At the front end of each pedal leg on a home exerciser, a fork holds the roller that runs on the ramp and passes up to 1,100 N from the leg to the roller's axle. The datum is the roller's axis: the leg's 38.1 mm square steel tube ends 51 mm behind it, the roller is 80 mm across, and on the axis sits a second, swinging fork with bushings whose end faces are 38.6 mm apart. The axle is a shoulder screw with a plain shank 8 mm in diameter and 50 mm long, which must also pass through a cover 2.5 mm thick on each outer side; the track lies 40 mm below the axis, and we need 40,000 forks a year for indoor use.

The shank's length sets the sheet: (50 - 38.6 - 2 × 2.5) / 2 = 3.2 mm a side at most. I use 3.04 mm S235, which leaves 0.3 mm of end play. Each cheek takes half the load: 550 / (8 × 3.04) = 23 MPa in the hole.

One strip folded into a U gives both cheeks and a back that closes the leg's end and is welded to it. A progressive die pierces, blanks and folds it, with an inside radius of 3.5 mm.

The inside is 38.6 mm wide, to meet the bushings. The back's inner face is 48 mm from the axis, so the roller clears it by 8 mm. The cheeks are 44 mm wide with round ends, which keeps them 18 mm above the track. The holes are 8.3 mm for the 8 mm shank. A 6 mm hole in the back vents the leg tube. The fork is tumbled, welded on and powder coated.

The model, in OpenSCAD:

```openscad
// Leg fork, standing on its back: z = 0 is the face welded to the leg,
// and the roller's axis runs along Y at z = 51.

$fn = 96;

SHEET = 3.04;
BEND_R = 3.5;
gap = 38.6;
width = 44;
reach = 51;
hole = 8.3;
vent = 6;

top = reach + width / 2;
eps = 0.01;

// Upright rectangle standing on y = 0, with its two bottom corners rounded
module round_bottom(w, h, r) {
    hull() {
        for (side = [-1, 1])
            translate([side * (w / 2 - r), r]) circle(r);
        translate([-w / 2, r]) square([w, h - r]);
    }
}

// U-shaped sheet, bent at the bottom; slightly oversize, the arms trim it
module sheet() {
    rotate([90, 0, 90])
        linear_extrude(width + 2 * eps, center = true)
            difference() {
                round_bottom(gap + 2 * SHEET, top + eps, BEND_R + SHEET);
                translate([0, SHEET]) round_bottom(gap, top, BEND_R);
            }
}

// Rounded ends of the arms
module arms() {
    rotate([90, 0, 0])
        linear_extrude(2 * gap, center = true)
            hull()
                for (z = [-reach, reach])
                    translate([0, z]) circle(d = width);
}

difference() {
    intersection() {
        sheet();
        arms();
    }

    // Cross hole through both arms, vent through the base
    translate([0, 0, reach])
        rotate([90, 0, 0])
            cylinder(d = hole, h = 2 * gap, center = true);
    translate([0, 0, -eps])
        cylinder(d = vent, h = SHEET + 2 * eps);
}
```
